- Encloses a motor's wiring, carries its connector, and joins the rear shield to the rear cover.
- Datum: front joint face z = 0, shaft axis, y up. Rear joint face at z = 37.5; outline 85 mm square, its corners notched to clear the motor's M6 mounting screws at (±35, ±35).
- Shield: four M3 x 50 socket screws at (25, 38) and its quarter-turn copies, heads seated at z = 31, tightened to 1 N m. Two 4 mm dowels at ±(38, 25) stand 5 mm in.
- Cover: spigot 76.94 x 3 mm; four M3 screws at (38, 25) and copies, reaching 6.6 mm in.
- Gaskets: 0.5 mm NBR at both faces, to be squeezed by 20%.
- Connector: 25 mm square foot at y = 42, z = 21.5; four M2.5 on a 19.8 mm square, entering 3.1 mm. Its lead plug, 15.9 x 10.1 mm, passes through from outside.
- Earth: M5 x 8 screw at x = -21.5, z = 10, on bare metal.
- Brake torque 2.3 N m; IP41.
- 5,000 a year.

This is a box with two joint faces and a roof full of threads, so I die-cast it in A380 and mill only the ends and the roof.

Each end has a seat 0.4 mm deep for the 0.5 mm gasket. Outside it the ears bear metal on metal, which fixes the squeeze at 20%. A 77 mm register centres the cover.

At 1 N m an M3 screw pulls about 1.7 kN. A 5.5 mm head round a 3.4 mm hole has 14.7 mm² of seat, so it bears on some 115 MPa. The passage is therefore cored narrow under the heads, and the seat is spot-faced whole.

The roof is thickened inward to about 5.5 mm, so the 4.5 mm deep connector holes stay blind and cannot leak. A boss does the same for the earth screw. The lead hole is 18 mm square, which passes the plug, and both its edges are chamfered for the wires. One milled pad gives connector and earth their bare metal.

CAD program (CadQuery, mm):

```python
"""Connection housing."""

from math import cos, radians, sin, tan
import cadquery as cq

FRAME = 85
EAR = 29.5                      # the corner notches begin this far from the middle
NOTCH_R, EAR_R = 5.5, 1.5
SCREW_OUT, SCREW_SIDE = 38, 25  # each of the eight ears carries one screw line
STOCK = 0.6                     # machining stock on the die castings
HOUSING_DRAFT = 0.5
CORE_DRAFT = 2
GASKET_GAP = 0.4
CHAMFER, LEAD_IN = 0.5, 0.3     # on the lead hole's outer edge; on the register and the dowel holes
PITCH = {2.5: 0.45, 3: 0.5, 4: 0.7, 5: 0.8}
HOUSING_L = 37.5
GASKET_SEAT_D = 91
EAR_CORE_D = 3.1
DOWEL_DEPTH = 5.5
DOWEL_FREE = 4.1
ROOM_FLATS, ROOM_DIAGONAL, ROOM_R, ROOM_DRAFT = 76, 79, 6, 1.5   # inside of the housing
REGISTER_D = 77
REGISTER_DEPTH = 3.5
SMALL_D, SMALL_CLEAR, SMALL_HEAD_ROOM = 3, 3.4, 6.2
HOUSING_SCREW_SUNK = 6.5
SPOT_FACE_D, SPOT_FACE_STOCK, PASSAGE_CORE_D, PASSAGE_CORE_L = 6, 0.3, 5.2, 23   # the housing screws' seats and passages
COVER_THREAD_L = 7.5
PAD_Y, PAD_W, PAD_R = 42, 28.6, 3.5      # bare pad under connector and earth screw
EARTH_D = 5
EARTH_X = -21.5
EARTH_Z = 10
EARTH_PAD_W = 14.5
LEAD_HOLE_W, LEAD_HOLE_R, LEAD_HOLE_UNDER = 18, 4, 0.8     # it passes the lead plug; both edges are chamfered
ROOF_IN, ROOF_W, EARTH_BOSS_IN, EARTH_BOSS_W = 36.3, 26, 30.6, 8.4   # the roof is thickened inside, so that its threads are blind
FOOT_THREAD_L, FOOT_DRILL_L, EARTH_THREAD_L, EARTH_DRILL_L = 3.8, 4.5, 8.7, 10
CONNECTOR_Z = 21.5                       # from the housing's front face
FLANGE_SQUARE = 19.8
FLANGE_SCREW_D = 2.5


def polar(angle, out, side=0):
    """The point that lies 'out' along a ray and 'side' to its left."""
    a = radians(angle)
    return out * cos(a) - side * sin(a), out * sin(a) + side * cos(a)


def lean(depth, angle):
    return depth * tan(radians(angle))


def four_ways(corners):
    """Corners (x, y[, radius]) of one quadrant, repeated round the axis."""
    return [(*polar(90 * k, c[0], c[1]), *c[2:]) for k in range(4) for c in corners]


TIE_LINES = four_ways([(SCREW_OUT, SCREW_SIDE)])        # dowels and cover screws
HOUSING_LINES = four_ways([(SCREW_SIDE, SCREW_OUT)])    # housing screws
DOWEL_LINES = TIE_LINES[0::2]
FLANGE_SCREWS = four_ways([(FLANGE_SQUARE / 2, FLANGE_SQUARE / 2)])


def outline(corners, z, inset=0):
    """A wire from counterclockwise corners (x, y) or (x, y, radius), with its sides moved inward."""
    points = [cq.Vector(c[0], c[1], z) for c in corners]
    bends = []
    for i, corner in enumerate(points):
        radius = corners[i][2] if len(corners[i]) > 2 else 0
        back = (points[i - 1] - corner).normalized()
        ahead = (points[(i + 1) % len(points)] - corner).normalized()
        middle = (back + ahead).normalized()
        half = back.getAngle(ahead) / 2
        shift = inset if ahead.cross(back).z > 0 else -inset
        corner = corner + middle * (shift / sin(half))
        if radius:
            radius -= shift
        reach = radius / tan(half)
        bends.append((corner + back * reach, corner + middle * (radius / sin(half) - radius), corner + ahead * reach, radius))
    edges = []
    for (start, middle, end, radius), following in zip(bends, bends[1:] + bends[:1]):
        if radius:
            edges.append(cq.Edge.makeThreePointArc(start, middle, end))
        edges.append(cq.Edge.makeLine(end, following[0]))
    return cq.Wire.assembleEdges(edges)


def turned(profile):
    """A solid of revolution about z from corners (r, z)."""
    return cq.Workplane("XZ").polyline(profile).close().revolve(360, (0, 0, 0), (0, 1, 0))


def drafted(corners, start, end, angle=0):
    """A prism on these corners from z = start to z = end, narrowing by its draft."""
    wires = [outline(corners, start), outline(corners, end, lean(abs(end - start), angle))]
    return cq.Workplane(obj=cq.Solid.makeLoft(wires, True))


def box_corners(x0, x1, y0, y1, radius=0):
    return [(x0, y0, radius), (x1, y0, radius), (x1, y1, radius), (x0, y1, radius)]


def core_pin(d, mouth, tip, angle=CORE_DRAFT):
    """The room that a drafted core pin leaves, d across at its mouth."""
    return turned([(0, mouth), (d / 2, mouth), (d / 2 - lean(abs(tip - mouth), angle), tip), (0, tip)])


def blind_hole(d, depth, drill, drill_depth):
    """A tapped or reamed hole from z = 0 downward, with the rest of its pilot drilling."""
    return turned([(0, 0), (d / 2, 0), (d / 2, -depth), (drill / 2, -depth), (drill / 2, -drill_depth), (0, -drill_depth - 0.3 * drill)])


def tapped_hole(d, depth):
    return blind_hole(d, depth, d - PITCH[d], depth + 2 * PITCH[d])


def countersink(d, size=LEAD_IN):
    """The lead-in of a hole that runs from z = 0 downward."""
    return turned([(0, 0), (d / 2 + size, 0), (d / 2, -size), (0, -size)])


def reamed_hole(d, depth):
    return blind_hole(d, depth, round(d - 0.2, 1), depth + 1).union(countersink(d))


def frame_corners():
    """The square with four notched corners that shields, housing and cover share."""
    return four_ways([(FRAME / 2, EAR, EAR_R), (EAR, EAR, NOTCH_R), (EAR, FRAME / 2, EAR_R)])


def room_corners(flats=ROOM_FLATS, diagonal=ROOM_DIAGONAL):
    side = diagonal * cos(radians(45)) - flats / 2
    return four_ways([(flats / 2, side, ROOM_R), (side, flats / 2, ROOM_R)])


EARTH_PLANE = cq.Plane(origin=(EARTH_X, PAD_Y, EARTH_Z), xDir=(1, 0, 0), normal=(0, 1, 0))


def housing_casting():
    back = HOUSING_L + STOCK
    housing = (
        drafted(frame_corners(), back, -STOCK, HOUSING_DRAFT)
        .cut(drafted(room_corners(), back, -STOCK, ROOM_DRAFT))
        .union(drafted(box_corners(-ROOF_W / 2, ROOF_W / 2, ROOF_IN, PAD_Y - 1, 1), -STOCK, HOUSING_L - REGISTER_DEPTH + 0.3, HOUSING_DRAFT))
        .union(drafted(box_corners(-EAR + 2, EARTH_X + EARTH_BOSS_W / 2, EARTH_BOSS_IN, PAD_Y - 1, 2), -STOCK, EARTH_Z + EARTH_D, ROOM_DRAFT))
    )
    # Passages for the housing screws, cored from both ends; under the heads the core is narrow and leaves a full seat
    seat = HOUSING_L - HOUSING_SCREW_SUNK + SPOT_FACE_STOCK
    for x, y in HOUSING_LINES:
        housing = (
            housing
            .cut(core_pin(SMALL_HEAD_ROOM + 0.4, back, seat).translate((x, y, 0)))
            .cut(core_pin(EAR_CORE_D, seat, PASSAGE_CORE_L).translate((x, y, 0)))
            .cut(core_pin(PASSAGE_CORE_D, -STOCK, PASSAGE_CORE_L).translate((x, y, 0)))
        )
    for x, y in [*DOWEL_LINES, TIE_LINES[3]]:   # the fourth ear takes the earth screw
        housing = housing.cut(core_pin(EAR_CORE_D + 0.4, -STOCK, 2 * DOWEL_DEPTH).translate((x, y, 0)))
    earth_core = core_pin(EARTH_D - 1.1, 1, 0.5 - EARTH_DRILL_L)
    return housing.cut(cq.Workplane(obj=earth_core.val().moved(cq.Location(EARTH_PLANE))))


def pad_corners():
    """The milled pad on the housing's roof, as (x, z): it runs out over the ear at the earth screw."""
    half, out = PAD_W / 2, -EAR - PAD_R - 1
    near, far = EARTH_Z - EARTH_PAD_W / 2, EARTH_Z + EARTH_PAD_W / 2
    return [(out, near), (6 - half, near, PAD_R), (6 - half, CONNECTOR_Z - half), (half, CONNECTOR_Z - half, PAD_R),
            (half, CONNECTOR_Z + half, PAD_R), (-half, CONNECTOR_Z + half, PAD_R), (-half, far), (out, far)]


def lead_hole():
    """Through the roof, from z = 0 downward."""
    under = ROOF_IN - PAD_Y + LEAD_HOLE_UNDER
    half = LEAD_HOLE_W / 2
    corners = box_corners(-half, half, -half, half, LEAD_HOLE_R)
    return (
        drafted(corners, -CHAMFER, under)
        .union(drafted(corners, -CHAMFER, 0, -45))
        .union(drafted(corners, under, under - LEAD_HOLE_UNDER, -45))
    )


roof = cq.Plane(origin=(0, PAD_Y, 0), xDir=(1, 0, 0), normal=(0, 1, 0))   # its y is the housing's -z
connector = cq.Plane(origin=(0, PAD_Y, CONNECTOR_Z), xDir=(1, 0, 0), normal=(0, 1, 0))
back_face = cq.Workplane("XY", origin=(0, 0, HOUSING_L))
screw_seats = cq.Workplane("XY", origin=(0, 0, HOUSING_L - HOUSING_SCREW_SUNK)).pushPoints(HOUSING_LINES)

housing = (
    housing_casting()
    .intersect(cq.Workplane("XY").rect(2 * FRAME, 2 * FRAME).extrude(HOUSING_L))
    .cut(back_face.circle(REGISTER_D / 2).extrude(-REGISTER_DEPTH))
    .cut(cq.Workplane("XY").circle(GASKET_SEAT_D / 2).extrude(GASKET_GAP, both=True))
    .cut(back_face.circle(GASKET_SEAT_D / 2).extrude(GASKET_GAP, both=True))
    .cut(countersink(REGISTER_D).translate((0, 0, HOUSING_L - GASKET_GAP)))
)
for x, y in TIE_LINES:
    housing = housing.cut(tapped_hole(SMALL_D, COVER_THREAD_L).translate((x, y, HOUSING_L)))
housing = (
    housing
    .cut(screw_seats.circle(SPOT_FACE_D / 2).extrude(HOUSING_SCREW_SUNK))
    .cut(screw_seats.circle(SMALL_CLEAR / 2).extrude(-HOUSING_L))
)
for x, y in DOWEL_LINES:
    dowel_hole = reamed_hole(DOWEL_FREE, DOWEL_DEPTH).rotate((0, 0, 0), (1, 0, 0), 180)
    housing = housing.cut(dowel_hole.translate((x, y, 0)))

pad = drafted([(c[0], -c[1], *c[2:]) for c in reversed(pad_corners())], 0, 2)
flange_screws = cq.Workplane(connector).pushPoints(FLANGE_SCREWS)
housing = (
    housing
    .cut(cq.Workplane(obj=pad.val().moved(cq.Location(roof))))
    .cut(cq.Workplane(obj=lead_hole().val().moved(cq.Location(connector))))
    .cut(flange_screws.circle(FLANGE_SCREW_D / 2).extrude(-FOOT_THREAD_L))
    .cut(flange_screws.circle((FLANGE_SCREW_D - PITCH[FLANGE_SCREW_D]) / 2).extrude(-FOOT_DRILL_L))
    .cut(cq.Workplane(EARTH_PLANE).circle(EARTH_D / 2).extrude(-EARTH_THREAD_L))
    .cut(cq.Workplane(EARTH_PLANE).circle((EARTH_D - PITCH[EARTH_D]) / 2).extrude(-EARTH_DRILL_L))
)

result = housing
```
